A spinning chuck holds a paper stick, 10 mm thick, on which cotton candy is wound. Two equal jaws grip it; design one. 2,400 a year.

Datum: the pocket's floor, on the stick's axis.

- Pocket 24 mm in diameter and 20 mm high, closed above by a funnel with a 10.4 mm hole, through which the stick arrives.
- Two pins, 2 mm thick and 18 mm high, stand on the floor 7.2 mm either side of the axis, in the plane between the jaws. They stop the jaws when there is no stick.
- Two silicone O-rings, 15 x 2.5 mm, 50 Shore A, squeeze the pair. Aim for about 5 N a jaw.

The stick is pushed in with up to 33 N and pulled out by the customer. Candy and stick weigh at most 0.1 kg. Sugar, damp and food contact; no lubricant.

Acetal slides on paper without grease, is available in food grades and machines cleanly. The jaw is turned as a full bush, 21 mm outside and 19.6 mm long, then milled down to a half shell that ends 1.5 mm short of the axis.

The 10 mm bore matches the stick, so it bears on its curved face and not on an edge. With a stick in place the pair stands 3 mm apart, and each pin has 0.5 mm to either jaw. Empty, the jaws close by that 0.5 mm and rest on the pins.

The top 7 mm of the bore flares by 1.4 mm in radius. Closed on the pins, the mouth is still 11.8 mm wide, and a stick centred by the 10.4 mm hole cannot miss it.

Two grooves, 5 and 14.6 mm up, have a 17.4 mm floor that stretches the rings by 16 %. Spacing them keeps the jaw from tilting.

The model, in build123d:

```python
"""Jaw. Two soft O-rings press each jaw on the stick with 5 N. Empty, the jaws lie on two pins 18 high, with their mouth 11.8 wide."""

import math
from build123d import *

STICK_D = 10
JAW_D = 21
JAW_ROOT = 17.4
JAW_L = 19.6
JAW_GROOVES = (5, 14.6)
JAW_GAP = 3
JAW_LEAD = (1.4, 7)
RING_GROOVE = 2.5


def outline(points):
    """A face through points; a third number rounds that corner."""
    spots, turns = [Vector(*p[:2]) for p in points], []
    for k, point in enumerate(points):
        here, radius = spots[k], point[2] if len(point) > 2 else 0
        u, v = (spots[k - 1] - here).normalized(), (spots[(k + 1) % len(spots)] - here).normalized()
        half = math.radians(u.get_angle(v)) / 2
        turns.append([here + u * (radius / math.tan(half)), here + (u + v).normalized() * (radius / math.sin(half) - radius), here + v * (radius / math.tan(half))] if radius else [here])
    arcs = [Edge.make_three_point_arc(*turn) for turn in turns if len(turn) == 3]
    lines = [Edge.make_line(a[-1], b[0]) for a, b in zip(turns, turns[1:] + turns[:1]) if (a[-1] - b[0]).length > 1e-6]
    return Face(Wire(arcs + lines))


def turned(points, edge=0.3):
    """The half section of a turned piece, (r, z) anticlockwise; square outside corners are chamfered by edge, or by a third number."""
    spots, out = [Vector(*p[:2]) for p in points], []
    for k, point in enumerate(points):
        here, size = spots[k], point[2] if len(point) > 2 else edge
        u, v = (spots[k - 1] - here).normalized(), (spots[(k + 1) % len(spots)] - here).normalized()
        out += [here + u * size, here + v * size] if size and here.X and v.cross(u).Z > 0.99 else [here]
    return outline([(p.X, p.Y) for p in out])


def spin(section, mode=Mode.ADD):
    """Revolves a half section about z."""
    with BuildSketch(Plane.XZ) as sketch:
        add(section)
    revolve(sketch.sketch, Axis.Z, mode=mode)


def ring_grooves(places, r, floor):
    half = RING_GROOVE / 2
    return [corner for z in places for corner in ((r, z - half), (floor, z - half), (floor, z + half), (r, z + half))]


def jaw_section():
    bore, r, floor = STICK_D / 2, JAW_D / 2, JAW_ROOT / 2
    return turned([(bore, 0), (r, 0), *ring_grooves(JAW_GROOVES, r, floor), (r, JAW_L), (bore + JAW_LEAD[0], JAW_L), (bore, JAW_L - JAW_LEAD[1])], 0)


with BuildPart() as jaw:
    spin(jaw_section())
    split(bisect_by=Plane.YZ.offset(JAW_GAP / 2))

result = jaw.part
```
